This part is the housing of a magnetic stirrer, standing in a round bay of a titrator's case, where reagent spills run down its outside to the bench. The datum is the underside of the steel base plate, 8 mm above the bench. The plate has M3 threads at 67 mm from the stirrer's axis, at 108, 196 and 284 degrees, and the bay's wall leaves gaps 17 mm wide there. The bay's radius is 55.5 mm at 142 mm above the datum and grows downward by 0.6 degrees. A round cover, 110 mm across with a skirt of 52.8 mm inside radius, closes the top, its lower edge 147.5 mm up. An 88 mm motor plate lies 140.6 mm up, with three screws at 38 mm radius, at 90, 210 and 330 degrees. Its motor, 36 mm across, hangs 57 mm down and turns at up to 1,200 rpm with 0.01 N m. 1,500 a year.

Spilled reagent wets this housing daily, so I mould it in polypropylene, which stands up to acids, alkalis and most solvents.

It is a tube with a 2.6 mm wall, moulded over a deep core from below. The outside widens from 55 mm radius at the top to 56.6 mm at the foot. That is 0.6 degrees, which frees the core and keeps an even slit of 0.45 mm to the bay, so spills drain all the way down.

Near the top a floor 2.6 mm thick carries the motor plate. Its 40 mm opening passes the motor, and three holes take the cover's screws from below. Just inside the outer edge stands a thin lip, 3 mm high, which the cover's skirt overlaps, so liquid has to climb to get in. To carry the lip, the wall above the floor is 3.9 mm thick, which may leave a slight sink mark outside.

Three lugs, 16 mm wide and 3 mm thick, reach out under the base plate. With their screw heads they stay over 2 mm clear of the bench.

The model, in CadQuery:

```python
"""Column, about the stirrer's axis. z = 0 is the bench, 8 mm below the base plate's underside."""

import math
import cadquery as cq


def slope(degrees):
    return math.tan(math.radians(degrees))


def polar(radius, degrees):
    return radius * math.cos(math.radians(degrees)), radius * math.sin(math.radians(degrees))


DRAFT = 0.6
LEAN = slope(DRAFT)
TONGUE = 3
CLEAR = {3: 3.4, 4: 4.5, 5: 5.5, 6: 6.6}
BOTTOM = 6
FOOT_H = 8
COLUMN_R, COLUMN_WALL, COLUMN_SEAM, COLUMN_FLOOR = 55, 2.6, 154.7, 148.6
LUG_R, LUG_ANGLES, LUG_W, LUG_T = 67, (108, 196, 284), 16, 3  # the lugs reach under the bay's wall to the base plate's underside
TRAY_SCREWS = [polar(38, a) for a in (90, 210, 330)]


r, w, seam, floor, lug_z = COLUMN_R, COLUMN_WALL, COLUMN_SEAM, COLUMN_FLOOR, FOOT_H - LUG_T
foot = r + (seam - BOTTOM) * LEAN

lug_plane = cq.Workplane("XY", origin=(0, 0, lug_z))
lug = (
    lug_plane
    .polyline([(r - w, -LUG_W / 2), (LUG_R + 6, -LUG_W / 2), (LUG_R + 6, LUG_W / 2), (r - w, LUG_W / 2)])
    .close()
    .extrude(LUG_T)
    .edges("|Z and >X")
    .fillet(5)
    .cut(lug_plane.circle(foot - w + 0.3).extrude(LUG_T))
    .cut(lug_plane.center(LUG_R, 0).circle(CLEAR[3] / 2).extrude(LUG_T))
)

column = (
    cq.Workplane("XZ")
    .polyline([
        (foot - w, BOTTOM), (foot, BOTTOM), (r, seam), (r - 2.56, seam),
        (r - 2.56, seam + TONGUE), (r - 3.8, seam + TONGUE), (r - 3.9, floor),
        (20, floor), (20, floor - w), (r - w, floor - w),
    ])
    .close()
    .revolve(360, (0, 0, 0), (0, 1, 0))
)
for angle in LUG_ANGLES:
    column = column.union(lug.rotate((0, 0, 0), (0, 0, 1), angle))

column = column.cut(
    cq.Workplane("XY", origin=(0, 0, floor - w)).pushPoints(TRAY_SCREWS).circle(3.3 / 2).extrude(w)
)

result = column
```
